Pivot pin for a pair of guiding arms on a duct crawler's leg.

- Datum: the leg's middle plane; the pin lies square to it.
- Two arms, one on each side, between heights 29.1 and 43.9, with 8 mm bores. Both turn with the pin.
- One arm grips the pin by its fit; the other has an M3 set screw.
- Two fixed bushes, 8.04 mm bore, between heights 19 and 29 on each side, with an 8 x 1.2 mm O-ring inside each.
- The pin goes in from one side, through everything, after the box is mounted.
- Load: 2 kN from each arm, in any direction across the pin; slow swing of 54 degrees.
- Dust and damp.
- 120 a year.

The arms hang outside the bushes, so the pin is loaded mainly in bending. From the middle of an arm to the middle of its bush is 12.5 mm: 2,000 N x 12.5 mm over 50 mm³ gives 500 MPa. That rules out soft stainless steel, so the pin is turned and ground from quenched and tempered 42CrMo4, then blackened.

One pin serves both arms. Its shank is 87.8 mm long and ends flush with the far arm. Most of it is 7.98 mm in diameter and runs in the bushes with 0.06 mm of play. Only the last 14 mm under the head are 8.04 mm, to press into the first arm. The thin part therefore slides through bushes and seals freely, and force is needed only at the end.

A 13 mm head stops the pin against the arm, and a 0.6 mm chamfer on the tip spares the O-rings.

The model, in CadQuery:

```python
"""Root pin. z = 0 lies under the head, on the first arm's outer face, 43.9 mm from the leg's middle plane."""

import math

import cadquery as cq

PIN_D = 8
BAR_OUT = 43.9


def half_section(points):
    """A turned piece's section, from (radius, z) corners."""
    return cq.Workplane("XZ").polyline(points).close()


PIN_SEAT_R, PIN_RUN_R, PIN_HEAD_R, PIN_HEAD_L = PIN_D / 2 + 0.02, PIN_D / 2 - 0.01, 6.5, 5.5
ROOT_PIN = [(0, -2 * BAR_OUT), (PIN_RUN_R - 0.6, -2 * BAR_OUT), (PIN_RUN_R, 0.6 - 2 * BAR_OUT), (PIN_RUN_R, -14.5), (PIN_SEAT_R, -14), (PIN_SEAT_R, 0), (PIN_HEAD_R, 0),
            (PIN_HEAD_R, PIN_HEAD_L - 0.6), (PIN_HEAD_R - 0.6, PIN_HEAD_L), (0, PIN_HEAD_L)]

socket = (
    cq.Workplane("XY", origin=(0, 0, PIN_HEAD_L))
    .polygon(6, 4 / math.cos(math.pi / 6))
    .extrude(-3)
)

pin = (
    half_section(ROOT_PIN)
    .revolve(360, (0, 0), (0, 1))
    .faces(">Z").workplane()
    .hole(4, 4)
    .cut(socket)
)

result = pin
```
